One side of a safety scanner is to be held by a bracket, which ties it to a flat steel plate behind. Measure forward from the plate's front, outward from the scanner's flat side, and upward from the plate's lower edge. The scanner has two M5 threads in that side, 17 and 51 mm forward, both 12 mm up. The plate has two M5 threads 13 mm outward, 9 and 29 mm up, and ends 20 mm outward. The scanner weighs 1.5 kg, its weight acts 61 mm forward, and this bracket takes half. It must not sag, because the scanner's beam has to stay level. 100 a year, indoors.

The two faces meet at a right angle, so one fold does it: 3 mm S235, laser-cut, folded and zinc plated.

The cheek lies upright along the scanner's side, and carries the weight on edge. At its root it is 38 mm high. Half the scanner gives 7.4 × 61 = 450 N mm there, and 450 / (3 × 38² / 6) = 0.6 MPa, so sag in the cheek is negligible. Further out there is less to carry, and from 25 mm forward the cheek tapers to 11 mm at its 80 mm end.

The ear turns outward to 20 mm, level with the plate's edge. Its two screws sit 20 mm apart in height and resist the tipping with about 22 N each.

All four holes are 5.5 mm. The quarter millimetre round each M5 screw lets the scanner be levelled before the screws are tightened.

CAD program (build123d, mm):

```python
"""Scanner bracket left. From the brief's datum x runs forward and z outward, and up is -y. SCANNER_SCREWS count forward from the plate's back, 5 mm behind its front."""

import math
from build123d import *

CLEAR = {2: 2.4, 2.5: 2.9, 3: 3.4, 4: 4.5, 5: 5.5, 6: 6.6, 8: 9}
SCANNER_W = 104
BACK_PLATE_T = 5
BRACKET_T = 3
BRACKET_EAR = 20
BRACKET_SIDE = [(0, 0), (80, 0), (80, 11), (25, 38), (0, 38)]
SCANNER_SCREWS = [(22, 12), (56, 12)]
EAR_SCREWS = [(13, 9), (13, 29)]
DOWN = (Align.CENTER, Align.CENTER, Align.MAX)


def polar(r, degrees):
    return r * math.cos(math.radians(degrees)), r * math.sin(math.radians(degrees))


def drilled(places, d, depth):
    with Locations(*places):
        Cylinder(d / 2, depth, align=DOWN, mode=Mode.SUBTRACT)


def frame(origin, x, z):
    return Plane(origin=origin, x_dir=x, z_dir=z).location


def radial(r, degrees, z):
    """A place on a cylinder about z that looks outward."""
    return frame((*polar(r, degrees), z), (0, 0, 1), (*polar(1, degrees), 0))


SIDES = (-1, 1)  # the scanner's right and left, looking forward


def scanner_screws(y):
    return [frame((x, side * y, z), (1, 0, 0), (0, side, 0)) for side in SIDES for x, z in SCANNER_SCREWS]


def bracket_place(side):
    """A bracket on the back plate: its z looks away from the scanner."""
    return frame((BACK_PLATE_T, side * SCANNER_W / 2, 0), (1, 0, 0), (0, side, 0))


def ear_screws(x):
    return [Pos(0, side * (SCANNER_W / 2 + y), 0) * radial(x, 0, z) for side in SIDES for y, z in EAR_SCREWS]


side = 1

with BuildPart() as bracket:
    with BuildSketch(Plane.XZ):
        RectangleRounded(200, 200, 2 * BRACKET_T, align=Align.MIN)
        with Locations((BRACKET_T, BRACKET_T)):
            RectangleRounded(200, 200, BRACKET_T, align=Align.MIN, mode=Mode.SUBTRACT)
    extrude(amount=SCANNER_W, both=True)
    with BuildSketch() as cheek:
        Polygon(*[(x, -side * z) for x, z in BRACKET_SIDE[::-side]], align=None)
        fillet(cheek.vertices().group_by(Axis.X)[-1], 4)
    extrude(amount=BRACKET_EAR, mode=Mode.INTERSECT)
    drilled([bracket_place(side).inverse() * p for p in ear_screws(BACK_PLATE_T + BRACKET_T) + scanner_screws(SCANNER_W / 2 + BRACKET_T)], CLEAR[5], BRACKET_T)

result = bracket.part
```
